The front idler of each rubber track rides on a square tube that slides inside the track beam. A screw pushes on the tube's tail to tighten the track. This part closes that tail and takes the screw.

Datum is the tube's centre line at its rear end. The tube is 50 mm square with a 4 mm wall and 4 mm inner corner radii. The screw is an M16 threaded rod, parallel to the tube and 7 mm below its centre. Inside the tube, a bar 24 mm wide and 12 mm high ends flush with the tail and must be tied to this part; its top is 21 mm above the centre. The surrounding beam leaves a 52 mm square behind the tube.

Driving backward at peak torque can put 6.5 kN on the rod. Silt and water get in. Yearly need: 240.

The rod only pushes, so the part has to pass 6.5 kN from a thread into the tube's end. A 12 mm S235 plate does this by lying against the end face.

It is 43 mm square, a little larger than the tube's 42 mm opening, so it cannot be pushed in. The tube's wall still shows as a ledge 3.5 mm wide all round, and the weld lies there without standing outside the tube, which has to slide. The 4 mm corners follow the tube's bore.

The M16 thread is 7 mm below the centre, in line with the rod. Over 12 mm its shear is about 6,500 / (π × 14 × 12 × 0.5) = 25 MPa. The upper part of the plate backs the inner bar's end, which is welded to it.

The blank is laser-cut. The thread is tapped in a jig after welding, so that it points straight down the beam.

The part in build123d (millimetres):

```python
"""Stem nut. y is the height above the floor, and z runs forward from the plate's rear face: the brief's datum, on the tube's centre line at its rear end, is at (0, 141, 12)."""

import math
from build123d import *

DOWN = (0, 0, -1)
COARSE = {3: 0.5, 4: 0.7, 5: 0.8, 6: 1, 8: 1.25, 10: 1.5, 12: 1.75, 16: 2}


def tapped(points, z, size, depth, blind=False, pitch=None, along=DOWN):
    """Threaded holes: depth is the full thread of a blind hole, or the wall of a through hole."""
    pitch = pitch or COARSE[size]
    core = math.ceil((size - pitch) * 10 - 0.01) / 10
    thread = depth if blind else depth + 2 * pitch
    return [{"at": (*p, z), "along": along, "d": core, "depth": thread + 2 * pitch + 0.3 * core, "tap": size, "tap_depth": thread, "pitch": pitch, **({} if blind else {"open": depth})} for p in points]


BEAM = 60
BEAM_WALL = 4
BEAM_Z = 140
BEAM_TOP = BEAM_Z + BEAM / 2
STEM = 50
STEM_NUT = 43
STEM_NUT_T = 12
STEM_Z = BEAM_TOP - BEAM_WALL - STEM / 2
ROD_Z = 134
STEM_NUT_HOLES = tapped([(0, ROD_Z)], STEM_NUT_T, 16, STEM_NUT_T)


def outline(points, plane=Plane.XY):
    """A polygon; a third number rounds that corner."""
    flat = [p[:2] for p in points]
    if sum(a[0] * b[1] - a[1] * b[0] for a, b in zip(flat, flat[1:] + flat[:1])) < 0:
        flat.reverse()
    with BuildSketch(plane) as sketch:
        Polygon(*flat, align=None)
        for p in points:
            if len(p) == 3:
                fillet(sketch.vertices().sort_by_distance(p[:2])[0], p[2])
    return sketch.sketch


def half_section(points):
    return outline(points, Plane.XZ)


def drill(holes):
    """Cuts a table of holes; threads are plain, at their major diameter."""
    for h in holes:
        r, wide = h["d"] / 2, h.get("tap", h.get("ream", h["d"])) / 2
        if "open" in h:
            sink = h.get("countersink", 2 * wide) / 2
            shape = [(0, -0.01), (sink, -0.01), *([(wide, sink - wide)] if sink > wide else []), (wide, h["open"] + 0.01), (0, h["open"] + 0.01)]
        else:
            shape = [(0, 0), (wide, 0), *([(wide, h["tap_depth"]), (r, h["tap_depth"])] if "tap" in h else []), (r, h["depth"] - 0.6 * r), (0, h["depth"])]
        axis = Plane(h["at"], z_dir=h["along"])
        revolve(axis * half_section(shape), Axis(h["at"], h["along"]), mode=Mode.SUBTRACT)


with BuildPart() as plate:
    with BuildSketch():
        with Locations((0, STEM_Z)):
            RectangleRounded(STEM_NUT, STEM_NUT, BEAM_WALL)
    extrude(amount=STEM_NUT_T)
    drill(STEM_NUT_HOLES)

result = plate.part
```
